Where the drone's crossbar meets a side rail, a spray boom also has to hinge. One part should do both jobs, on the left and the right: 200 a year.

Datum: the crossbar's axis, straight above the rail's; x outward, y along the rail, z up. Crossbar and rail are 18 mm tubes, and the rail's axis is at z −20. The boom turns on an M5 bolt along y, at x 0, z 24. Its tongue is 10 mm thick, and its flats lie 8 mm from the pivot. They need a surface to stop on, both level and folded up by 100°.

Friction holds the boom against its own 0.2 N m. On each side of the tongue is a 10 × 1 mm nylon washer. On the +y side, a 10 mm sleeve, 10 mm long, must slide freely to press on the washer, pushed by springs with 270 N from under the bolt's head. Expect spray and rinsing.

Three axes at fixed distances suit one milled block of 6061, 25 mm square in plan, tumbled and anodised.

The tubes run in 18.2 mm bores. With the axes 20 mm apart, 1.8 mm of metal is left between them. A round sleeve extends the crossbar's bore inward by 22 mm, to 47 mm in all, which steadies the bar and gives its M3 cross bolt a place clear of the rail. A second M3 bolt holds the rail.

The fork on top is 11 mm wide, with cheeks of 7 mm. Its floor is at z 16, 8 mm under the pivot, so the boom's flats land on it in both end positions.

A flat-bottomed 10.1 mm drill passes through the +y cheek and sinks 0.5 mm into the other; a pointed one would leave a cone under the washer. One cut makes the guide for the sliding sleeve and the seat for the far washer, in line. The spring force closes through the far cheek and the bolt's nut, so it doesn't bend the fork.

CAD program (build123d, mm):

```python
"""Cross block. Joins the crossbar (along x) to a side rail (along y), with a fork for the boom on top.
The thrust sleeve slides in one cheek, and the same drill sinks a washer's seat into the other."""

import math
from build123d import *

WASHER_D = 10
WASHER_T = 1
WASHER_SUNK = 0.5
LEAD = 0.5
LEG_BORE = 18.2
BAR_RISE = 20
BLOCK_W, BLOCK_SLEEVE, BLOCK_BOLT = 25, 22, 24
BOOM_RISE = 24
BOOM_EYE = 8
BOOM_TONGUE = 10
BOOM_PIVOT = 5.1
THRUST_PLAY = 0.1
CLEAR = {3: 3.4, 4: 4.5, 5: 5.5}
X = Vector(1, 0, 0)
Y = Vector(0, 1, 0)
UP = (Align.CENTER, Align.CENTER, Align.MIN)
CUT = Mode.SUBTRACT


def polar(r, angle):
    return r * math.cos(math.radians(angle)), r * math.sin(math.radians(angle))


def block(xs, ys, zs, mode=Mode.ADD):
    with Locations(tuple((a + b) / 2 for a, b in (xs, ys, zs))):
        Box(*(abs(b - a) for a, b in (xs, ys, zs)), mode=mode)


def peg(at, way, d, length, mode=Mode.ADD):
    with Locations(Plane(at, z_dir=way)):
        Cylinder(d / 2, length, align=UP, mode=mode)


def drill(at, way, d, depth, lead=0):
    peg(at, way, d, depth, CUT)
    if lead:
        with Locations(Plane(at, z_dir=way)):
            Cone(d / 2 + lead, d / 2, lead, align=UP, mode=CUT)


def through(at, way, d, length):
    drill(Vector(at) - way * length / 2, way, d, length)


def eye_profile(centre, r, before, points, after):
    """A side view that runs round an eye, from the angle "after" anticlockwise to "before", and on through points."""
    on_eye = [Vector(centre) + polar(r, a) for a in (after, (after + before) / 2, before)]
    with BuildSketch(Plane.XZ) as flat:
        with BuildLine():
            ThreePointArc(*on_eye)
            Polyline(on_eye[-1], *points, on_eye[0])
        make_face()
    return flat.sketch


r, gap = BLOCK_W / 2, BOOM_TONGUE / 2 + WASHER_T - WASHER_SUNK
top = [(r, BOOM_RISE + BOOM_EYE - 6), (r - 6, BOOM_RISE + BOOM_EYE), (6 - r, BOOM_RISE + BOOM_EYE), (-r, BOOM_RISE + BOOM_EYE - 6)]
with BuildPart() as part:
    extrude(eye_profile((0, -BAR_RISE), r, 360, top, 180), r, both=True)
    peg((-r, 0, 0), -X, BLOCK_W, BLOCK_SLEEVE)
    block((-r, r), (-gap, gap), (BOOM_RISE - BOOM_EYE, 2 * BOOM_RISE), CUT)
    drill((r, 0, 0), -X, LEG_BORE, BLOCK_W + BLOCK_SLEEVE)
    drill((-r - BLOCK_SLEEVE, 0, 0), X, LEG_BORE, 1, LEAD)
    through((0, 0, -BAR_RISE), Y, LEG_BORE, BLOCK_W)
    through((0, 0, -BAR_RISE), X, CLEAR[3], BLOCK_W + 2)
    through((-BLOCK_BOLT, 0, 0), Y, CLEAR[3], BLOCK_W + 2)
    through((0, 0, BOOM_RISE), Y, BOOM_PIVOT, BLOCK_W)
    drill((0, r, BOOM_RISE), -Y, WASHER_D + THRUST_PLAY, r + gap + WASHER_SUNK)

result = part.part
```
